Between two brass plates with inner faces 6.1 mm apart, this shaft links the first and second stages of a small gearbox. Heights are from the lower plate's inner face. It carries a pressed-on wheel with a 2 mm bore, from 0.2 to 1.7 mm. It must drive a wheel of 21 teeth, module 0.3, 20° and profile shift -0.2, lying from 2.0 to 3.5 mm at 4.56 mm centre distance, with a 7:3 reduction. A gear 7.08 mm across turns from 3.9 to 5.7 mm, its axis 4.71 mm away. Both plates are 1.2 mm thick with 1.5 mm pivot holes, countersunk to 1.9 mm on the underside; the upper one is lowered over the shaft, guided by posts that reach 1.1 mm into it. The shaft sees 5,700 rpm, and 12 mN m at stall. Demand is 20,000 a year.

A 7:3 reduction into 21 teeth gives a 9-tooth pinion whose roots are only 2.19 mm across. As a separate gear on a 2 mm seat it would have a wall of 0.1 mm, so pinion and shaft are one piece. It is turned in 303 stainless in one chucking, so that pivots and seat run true, and then hobbed.

- **Pinion:** 1.85 mm wide, from 1.7 to 3.55 mm. The +0.4 shift reduces undercut and makes up the 4.56 mm centre distance. Its lower face is the stop for the pressed wheel.
- **Wheel seat:** 2.03 mm for the 2 mm bore, with a short taper from 1.9 mm below it that starts the wheel.
- **Upper shoulder:** 2.1 mm across. The passing gear leaves 4.71 - 3.54 = 1.17 mm from the axis, so 0.12 mm stays clear.
- **Pivots:** 1.46 mm, with 0.1 mm of end play. The upper tip reaches 1.0 mm into its plate, so the posts enter first, and it is pointed to find its hole.

The part in CadQuery (millimetres):

```python
"""First arbor."""

import cadquery as cq
from math import acos, cos, pi, radians, sin, tan

MODULE, PRESSURE_ANGLE, BACKLASH = 0.3, 20, 0.025
PINION_SHIFT = 0.4
TIP_CUT = 0.1  # of a module, off the pinions' tips, to leave them a land
PINION_TEETH = 9
POST_L = 6.1
ARBOR_PIVOT, ARBOR_STEM, ARBOR_SEAT, ARBOR_SHOULDER, ARBOR_END_PLAY = 1.46, 1.9, 2.03, 2.1, 0.1
ARBOR_FOOT = 1.1  # an arbor stands so deep in the lower plate that its tip strays 0.3 at most
ARBOR_TIP, ARBOR_POINT = 1, 0.25  # the tip enters after the posts; its point and the plate's countersink gather 0.45
WHEEL_W = 1.5
FIRST_WHEEL_AT = 0.2
FIRST_PINION_W = 1.85


def turned(*points):
    """A solid of revolution about Z from an outline of (radius, z)."""
    return cq.Workplane("XZ").polyline(points).close().revolve(360, (0, 0, 0), (0, 1, 0))


def tip_d(teeth, shift):
    return MODULE * (teeth + 2 + 2 * (shift - TIP_CUT if shift > 0 else shift))


def gear(teeth, shift, width, z):
    """An involute spur gear with a tooth on +X, standing on z."""
    pitch, alpha = MODULE * teeth / 2, radians(PRESSURE_ANGLE)
    base, tip, root = pitch * cos(alpha), tip_d(teeth, shift) / 2, pitch - MODULE * (1.25 - shift)
    start = max(base, root + 0.02)
    middle = (start + tip) / 2

    def involute(angle):
        return tan(angle) - angle

    def flank(r):
        thickness = MODULE * (pi / 2 + 2 * shift * tan(alpha)) - BACKLASH
        return thickness / (2 * pitch) + involute(alpha) - involute(acos(min(base / r, 1)))

    def at(r, angle):
        return (r * cos(angle), r * sin(angle))

    step = 2 * pi / teeth
    outline = cq.Workplane("XY", origin=(0, 0, z)).moveTo(*at(root, -flank(start)))
    for k in range(teeth):
        a = k * step
        outline = (
            outline.lineTo(*at(start, a - flank(start)))
            .threePointArc(at(middle, a - flank(middle)), at(tip, a - flank(tip)))
            .threePointArc(at(tip, a), at(tip, a + flank(tip)))
            .threePointArc(at(middle, a + flank(middle)), at(start, a + flank(start)))
            .lineTo(*at(root, a + flank(start)))
            .threePointArc(at(root, a + step / 2), at(root, a + step - flank(start)))
        )
    return outline.close().extrude(width)


def arbor_outline(wheel_at):
    """(radius, z) of a turned arbor without its pinion; z = 0 is the inner face of the lower plate."""
    pivot, stem, seat, shoulder = ARBOR_PIVOT / 2, ARBOR_STEM / 2, ARBOR_SEAT / 2, ARBOR_SHOULDER / 2
    low, high, teeth, tip = ARBOR_END_PLAY / 2, POST_L - ARBOR_END_PLAY / 2, wheel_at + WHEEL_W, POST_L + ARBOR_TIP
    return [
        (0, -ARBOR_FOOT), (pivot - 0.15, -ARBOR_FOOT), (pivot, 0.15 - ARBOR_FOOT), (pivot, low), (stem, low), (stem, wheel_at - 0.1), (seat, wheel_at + 0.1),
        (seat, teeth), (shoulder, teeth), (shoulder, high), (pivot, high),
        (pivot, tip - ARBOR_POINT), (pivot - ARBOR_POINT, tip), (0, tip),
    ]


wheel_at = FIRST_WHEEL_AT
pinion_w = FIRST_PINION_W

result = turned(*arbor_outline(wheel_at)).union(
    gear(PINION_TEETH, PINION_SHIFT, pinion_w, wheel_at + WHEEL_W)
)
```
